Please draw the rod that keeps a robot's wrist level. It links two parallel levers and only pushes and pulls: about 4 kN holding, and allow 10 kN for hard braking.

The pins are parallel and 1,300 mm apart. Each carries two tapered roller bearings, 68 mm outside and 46 over their outer faces, centred on the rod's mid-plane, with a 72 x 8 lip seal outside each. Beside each eye there is a boss 40 mm from the mid-plane on one side and a cap brim 37 mm from it on the other. The joints swing all day in cardboard dust and must be greased from outside. Quantity is 300 a year.

A 10 kN load is small for a rod this long, so cost picks the material. Grey iron casts both eyes and the shank in one piece, with no welds to pull the bores out of line.

The shank is an I-section, 60 mm high and 44 wide, with a 12 mm web. It has about 1,500 mm², so 10 kN gives 7 MPa. Buckling matters more: sideways it would take about 100 kN, ten times the load. The pockets face both flanks and are drafted, so the pattern needs no core for them.

Each eye is faced to 70 mm, which leaves 5 mm to the boss and 2 to the cap. It is bored from both sides for the bearings, with a rib between them, and stepped wider outside for the seals. An M6 grease nipple on top of each eye feeds the space between the bearings. Two 7 mm holes in the web locate the casting for machining.

The part in CadQuery (millimetres):

```python
"""Upper rod."""

import math
import cadquery as cq

FOREARM = 1300
DRAFT = 1.2
GRIP = 0.03
LEAD = 1  # lead-in chamfer
EYE_R, EYE_W, CONES = 55, 70, 46  # CONES: over the back faces of an eye's two cones
BEARING_D, BEARING_W = 68, 19  # levelling rods: tapered roller bearings 32008
SEAL_D, SEAL_W = 72, 8  # lip seals to ISO 6194
RIB_D = 61
PIVOT_WAY, NIPPLE_THREAD = 3, 7  # M6 nipples with a taper thread
NIPPLE_D, NIPPLE_CORE = 6, 5
TOOLING_D, TOOLING = 7, [(x, 0) for x in (150, 1150)]  # holes by which the casting is held and located for machining


def polar(r, angle, about=(0, 0)):
    return about[0] + r * math.cos(math.radians(angle)), about[1] + r * math.sin(math.radians(angle))


def box(x0, y0, x1, y1, r):
    """The circles in the corners of a rounded rectangle."""
    return [(x0 + r, y0 + r, r), (x1 - r, y0 + r, r), (x1 - r, y1 - r, r), (x0 + r, y1 - r, r)]


def tangent(a, b):
    """The angle of the outward normal of a belt that runs from circle a to circle b."""
    return math.degrees(math.atan2(b[1] - a[1], b[0] - a[0]) - math.acos((a[2] - b[2]) / math.dist(a[:2], b[:2])))


def outline(circles, y, inset=0):
    """The belt at y that runs anticlockwise round circles (x, z, r), drawn in by inset."""
    circles = [(x, z, r - inset) for x, z, r in circles]
    pairs = list(zip(circles, circles[1:] + circles[:1]))
    normals = [tangent(a, b) for a, b in pairs]
    belt = cq.Workplane("XZ", origin=(0, y, 0)).moveTo(*polar(circles[0][2], normals[-1], circles[0]))
    for (a, b), arrive, leave in zip(pairs, normals[-1:] + normals[:-1], normals):
        turn = (leave - arrive) % 360 if a[2] > 0 else -((arrive - leave) % 360)
        belt = belt.threePointArc(polar(a[2], arrive + turn / 2, a), polar(a[2], arrive + turn, a))
        belt = belt.lineTo(*polar(b[2], leave, b))
    return belt.close().val()


def slab(circles, y0, y1, parting=0):
    """A side outline from y0 to y1, drafted away from the parting."""
    wires = [outline(circles, y, abs(y - parting) * math.tan(math.radians(DRAFT))) for y in sorted({y0, parting, y1})]
    return cq.Workplane(obj=cq.Solid.makeLoft(wires, True))


def turned(profile):
    """Revolves a profile of (radius, y) about the Y axis."""
    return cq.Workplane("XY").polyline(profile).close().revolve(360, (0, 0, 0), (0, 1, 0))


# Drafted body with a narrow neck between the eyes
neck, flare = 30, 80
waists = [(x, way * (neck + flare), -flare) for x, way in ((90, -1), (FOREARM - 90, -1), (FOREARM - 90, 1), (90, 1))]
rod = slab([(0, 0, EYE_R + 1), *waists[:2], (FOREARM, 0, EYE_R + 1), *waists[2:]], -22, 22)
rod = rod.faces("<Y or >Y").edges().fillet(4)

# A drafted pocket in each flank, which leaves a web
web = 12
pocket = slab(box(110, -19, FOREARM - 110, 19, 15), web / 2, 70, 70).faces("<Y").edges().fillet(6)
rod = rod.cut(pocket).cut(pocket.mirror("XZ"))

# Eye bosses
half = EYE_W / 2
boss_r = BEARING_D / 2 + 15
end_r = boss_r - half * math.tan(math.radians(DRAFT))
boss = turned([(0, -half), (end_r, -half), (boss_r, 0), (end_r, half), (0, half)])

# Seats for two bearings and two seals, with a rib between them
seal_r, seat_r = SEAL_D / 2, (BEARING_D - GRIP) / 2
step = half - SEAL_W - LEAD
rib = CONES / 2 - BEARING_W
seats = [
    (0, half),
    (seal_r + LEAD, half),
    (seal_r, half - LEAD),
    (seal_r, step),
    (seat_r + LEAD, step),
    (seat_r, step - LEAD),
    (seat_r, rib),
    (RIB_D / 2, rib),
]
bore = turned(seats + [(r, -y) for r, y in reversed(seats)])

# Thread and way for the nipple of each pivot
core_end = NIPPLE_THREAD + 3
cone = 0.3 * (NIPPLE_CORE - PIVOT_WAY)
nipple = (
    cq.Workplane("XZ", origin=(0, 0, EYE_R + 1))
    .polyline([
        (0, 1),
        (NIPPLE_D / 2, 1),
        (NIPPLE_D / 2, -NIPPLE_THREAD),
        (NIPPLE_CORE / 2, -NIPPLE_THREAD),
        (NIPPLE_CORE / 2, -core_end),
        (PIVOT_WAY / 2, -core_end - cone),
        (PIVOT_WAY / 2, -27),
        (0, -27),
    ])
    .close()
    .revolve(360, (0, 0, 0), (0, 1, 0))
)

for x in (0, FOREARM):
    rod = rod.union(boss.translate((x, 0, 0)))
    rod = rod.cut(bore.translate((x, 0, 0))).cut(nipple.translate((x, 0, 0)))

# Tooling holes through the web
rod = rod.cut(cq.Workplane("XZ").pushPoints(TOOLING).circle(TOOLING_D / 2).extrude(half, both=True))

result = rod
```
